The left foot of a 100 kg rider stands on this part, outdoors and in wet shoes, and its weight must push something through two light beams, so that the balancing machine knows someone is aboard. Heights count from the tray's top, x from the machine's middle and y rearward from the axle: the tray has a bed 2.5 mm deep with corners at (62, -67), (160, -63), (163, 95) and (64, 117), and 4.3 mm holes through 2.5 mm of plastic at (63, -45), (63.5, 25), (64, 95), (90.5, -65), (140.5, -63), (161, 15), (90.5, 110) and (140.5, 99), each in a land about 10 mm across that stands level with the tray's top. At (95, -25) and (95, 59) it has 24 mm openings over a metal plate with 13 mm holes, 11.1 and 7.4 mm down, with the beams 17.1 and 13.4 mm down; a trim frames the outer edge from (164, -67) to (167, 98) and on toward (60, 122), and the order is 20,000 a year.

Grip, spring and switch can all be one piece of rubber. EPDM stands weather, and the mat is pressed and cured in one mould.

Its field is 2.5 mm thick and rests on the tray by a rim about 4 mm wide and by the lands at its pegs, so a foot sinks it into the bed. Into each opening hangs a plunger with a blade 1.8 mm thick. At rest the blade ends 1.25 mm above the beam. The full 2.5 mm of sink takes it 1.25 mm past, which leaves equal margin both ways.

Round each plunger a sleeve stands on the metal plate. Its wall, 1.4 mm thinning to about 1 mm, buckles under a foot, lifts the field again and keeps dirt from the sensors. The foot force that closes the switch is still to be tested.

Eight pegs with 5.1 mm barbs button through the 4.3 mm holes, so the mat needs no glue and can be replaced. Four ribs, 3.5 mm high, give the sole its grip.

CAD program (CadQuery, mm):

```python
"""Left mat. Its z counts from the tray's top, which falls 2.5 degrees to the rear.

DECK (the tray's top above the axle), BEAM_Z and PLATE_TOP are heights over the axle's middle.
"""

import math
import cadquery as cq

WALL = 2.5  # of the tray, where the pegs pass through it
DECK = 120
DECK_SLOPE = 2.5
MAT = [(58, -71, 4), (164, -67, 10), (167, 98, 12), (60, 122, 5)]
MAT_T, MAT_RIBS, RIB_W, RIB_H = 2.5, (78, 103, 128, 153), 20, 3.5
MAT_SINK = 2.5
MAT_PEGS = [(63, -45), (63.5, 25), (64, 95), (90.5, -65), (140.5, -63), (161, 15), (90.5, 110), (140.5, 99)]  # barbed, they button it to the tray
PEG_STEM = 4.2
PEG_BARB = (5.1, 2.5)
PLUNGERS, BEAM_Z = [(95, -25), (95, 59)], 104
PLATE_TOP = 110


def tan(degrees):
    return math.tan(math.radians(degrees))


def boss(centres, d, start, end, draft):
    """Round bosses that hang down, d across at start. They narrow toward end by the draft, or widen if it is negative."""
    length = start - end
    cone = cq.Solid.makeCone(d / 2, d / 2 - length * tan(draft), length, cq.Vector(0, 0, start), cq.Vector(0, 0, -1))
    return cq.Workplane("XY").pushPoints(centres).eachpoint(lambda loc: cone.moved(loc))


def deck_z(y):
    return DECK - y * tan(DECK_SLOPE)


def make_left_mat():
    outline = cq.Sketch().polygon([corner[:2] for corner in MAT + MAT[:1]])
    for x, y, r in MAT:
        outline = outline.reset().vertices(cq.selectors.NearestToPointSelector((x, y, 0))).fillet(r)
    mat = cq.Workplane("XY").placeSketch(outline.reset()).extrude(MAT_T, taper=5)

    for x in MAT_RIBS:
        ends = [a[1] + (b[1] - a[1]) * (x - a[0]) / (b[0] - a[0]) for a, b in ((MAT[0], MAT[1]), (MAT[3], MAT[2]))]
        front, rear = ends[0] + 3, ends[1] - 5
        profile = cq.Sketch().rect(RIB_W, rear - front).vertices().fillet(5).reset()
        rib = cq.Workplane("XY", origin=(x, (front + rear) / 2, MAT_T)).placeSketch(profile).extrude(RIB_H, taper=30)
        mat = mat.union(rib)

    # two thin sleeves stand on the deck plate, hold the field up and keep dirt from the sensors
    above_plate = (
        cq.Workplane("XY")
        .box(400, 400, 40, centered=(True, True, False))
        .translate((0, 0, PLATE_TOP - DECK))
        .rotate((0, 0, 0), (1, 0, 0), DECK_SLOPE)
    )
    for centre in PLUNGERS:
        sleeve = boss([centre], 20, 0, -14, 1).cut(boss([centre], 17.2, 0, -14, -1))
        mat = mat.union(sleeve.intersect(above_plate))

    for x, y in PLUNGERS:  # half way down, their blades break the light beams
        tip = BEAM_Z + MAT_SINK / 2 - deck_z(y)
        narrow = 2 * 5 * tan(1)
        blade = (
            cq.Workplane("XY", origin=(x, y, tip))
            .rect(4 - narrow, 1.8 - narrow)
            .workplane(offset=5)
            .rect(4, 1.8)
            .loft()
        )
        mat = mat.union(boss([(x, y)], 7, 0, tip + 5, 2)).union(blade)

    stems = cq.Workplane("XY").pushPoints(MAT_PEGS).circle(PEG_STEM / 2).extrude(-WALL)
    barbs = boss(MAT_PEGS, PEG_BARB[0], -WALL, -WALL - PEG_BARB[1], 20)
    return mat.union(stems).union(barbs)


result = make_left_mat()
```
